Two small servo motors stand on rails in a robot's arm, each driving a belt. We want one plate that suits both and lets the motor slide to tension its belt by about 2 mm either way.

Datum: motor axis, x along the arm, plate's underside on the rails.
- Rails: 10 mm wide at the top, centred at y ±34, with M4 threads at x ±12.
- Motor, standing on top: 40 mm square, pilot 30 mm across and 2.5 mm high, two M4 screws on a 46 mm circle at −45° and 135°, driven from above. Its ears are 5 mm thick.
- The motors' axes are 43.4 mm apart in x; the plates must not touch while one is being set.
- Outside the pair, at the plates' height, a bearing housing begins 22.3 mm from one motor's axis in x, and a larger motor 22.1 mm from the other's.

The belt pulls along x with about 110 N at peak, 15 mm below the plate. Indoor use; 1000 plates a year.

The plate needs a flat outline, slots and two threads, so it is laser cut from S235, tapped and zinc plated. At 4 mm it gives the motor's M4 screws 5.7 turns of thread and takes in the 2.5 mm pilot completely.

Four slots, 4.5 mm wide with 4 mm between end centres, have room for 2.25 mm either way. Each plate is 40 mm long, the same as the motor, so the two stand 3.4 mm apart and one can slide 2.25 mm toward the other without touching it.

Away from each other they also have the 2 mm asked: one plate has 2.1 mm to the larger motor, and the other 2.3 mm to the bearing housing. This sets the length: a plate of 41 mm would meet them after 1.6 and 1.8 mm.

Across the arm it measures 82 mm and covers both rails fully. Its four screws lie 68 mm apart across the belt's pull and 24 mm along it. At 3 kN each they hold 0.15 × 12 kN = 1.8 kN by friction, far above 110 N.

The pilot hole is 30.2 mm, and the two motor threads lie on the given diagonal.

The part in FreeCAD (millimetres):

```python
"""Motor plate. Carries a 40 mm motor and slides on the rails to tension its belt."""

import math
import FreeCAD as App
import Part
from FreeCAD import Vector

CLEAR = {2: 2.4, 3: 3.4, 4: 4.5, 5: 5.5, 6: 6.6, 8: 9}
PLATE_T = 4
FRAME_40 = dict(side=40, pilot=30, pilot_h=2.5, circle=46, ear=5, screws=2, shaft=8, shaft_l=25, journal=10, rotor=18, encoder=19)
RAIL_Y = 34
MOTOR_PLATE_L = 40
MOTOR_PLATE_W = 80
SLOT_X = 12
SLOT_TRAVEL = 4


def sin(degrees):
    return math.sin(math.radians(degrees))


def cos(degrees):
    return math.cos(math.radians(degrees))


def circle(diameter, count, start=0):
    """Places on a bolt circle."""
    return [(diameter / 2 * cos(a), diameter / 2 * sin(a)) for a in (start + 360 * k / count for k in range(count))]


def slot(x, y, travel, width, height):
    """Slot along x, centred on (x, y)."""
    h, r = travel / 2, width / 2
    a, b = Vector(x - h, y - r, 0), Vector(x + h, y - r, 0)
    c, d = Vector(x + h, y + r, 0), Vector(x - h, y + r, 0)
    wire = Part.Wire([
        Part.LineSegment(a, b).toShape(),
        Part.Arc(b, Vector(x + h + r, y, 0), c).toShape(),
        Part.LineSegment(c, d).toShape(),
        Part.Arc(d, Vector(x - h - r, y, 0), a).toShape(),
    ])
    return Part.Face(wire).extrude(Vector(0, 0, height))


PLATE_SLOTS = [(x, y) for x in (-SLOT_X, SLOT_X) for y in (-RAIL_Y, RAIL_Y)]
MOTOR_PLATE_HOLES = circle(FRAME_40["circle"], FRAME_40["screws"], -45)

width = MOTOR_PLATE_W + 2
plate = Part.makeBox(MOTOR_PLATE_L, width, PLATE_T, Vector(-MOTOR_PLATE_L / 2, -width / 2, 0))
plate = plate.makeFillet(2, [e for e in plate.Edges if e.BoundBox.ZLength > PLATE_T / 2])

cuts = [slot(x, y, SLOT_TRAVEL, CLEAR[4], PLATE_T) for x, y in PLATE_SLOTS]
cuts.append(Part.makeCylinder(FRAME_40["pilot"] / 2 + 0.1, PLATE_T))
cuts += [Part.makeCylinder(4 / 2, PLATE_T, Vector(x, y, 0)) for x, y in MOTOR_PLATE_HOLES]
plate = plate.cut(cuts)

result = plate
Part.show(result)
```
